Each guide roller on a slide's carriage needs a distance piece between itself and the carriage's underside. There are four rollers, so 1,200 pieces a year.

The gap is 2.0 mm, and it sets the roller's height. All four must agree, or the carriage rocks. An M5 bolt runs through and clamps the stack.

The roller's inner ring is 8 mm outside and flush with the outer ring, which turns and must stay free. At two of the four places the carriage has a 7 mm hole round the bolt, and the bolt may stand up to 0.75 mm off that hole's centre. The piece must still sit firmly there. Up to 50 N acts along the bolt. Indoor use.

The two faces want different diameters. Against the roller the piece may touch only the 8 mm inner ring. Against the carriage an 8 mm washer would fail: with the bolt 0.75 mm off centre, the hole's edge lies 4.25 mm away, beyond the washer's 4 mm radius.

So it is stepped: a 12 mm flange, 1.4 mm thick, with an 8 mm nose standing 0.6 mm. The flange still lands on about 1.7 mm of metal at the narrowest place round the hole, and the nose keeps it clear of the turning ring. The 5.1 mm bore centres it on the bolt.

I turn and part it from 303 stainless bar, which stays bright without plating; a coating would add to the height. The parted face is then ground, because the 2.0 mm height is the one size that has to match across all four.

The part in FreeCAD (millimetres):

```python
"""Roller spacer."""

import FreeCAD as App
import Part
from FreeCAD import Vector

ROD_Z = 38
CARRIAGE_TOP = 56
DECK = 12
ROLLER_W = 8
SPACER_D, SPACER_NOSE_D, SPACER_NOSE, SPACER_BORE = 12, 8, 0.6, 5.1
SPACER_H = CARRIAGE_TOP - DECK - ROD_Z - ROLLER_W / 2
DOWN = Vector(0, 0, -1)

spacer = Part.makeCylinder(SPACER_D / 2, SPACER_H - SPACER_NOSE, Vector(0, 0, 0), DOWN)
nose = Part.makeCylinder(SPACER_NOSE_D / 2, SPACER_H, Vector(0, 0, 0), DOWN)  # bears on the inner ring only
spacer = spacer.fuse(nose).removeSplitter()
spacer = spacer.cut(Part.makeCylinder(SPACER_BORE / 2, SPACER_H + 2, Vector(0, 0, 1), DOWN))

result = spacer
Part.show(result)
```
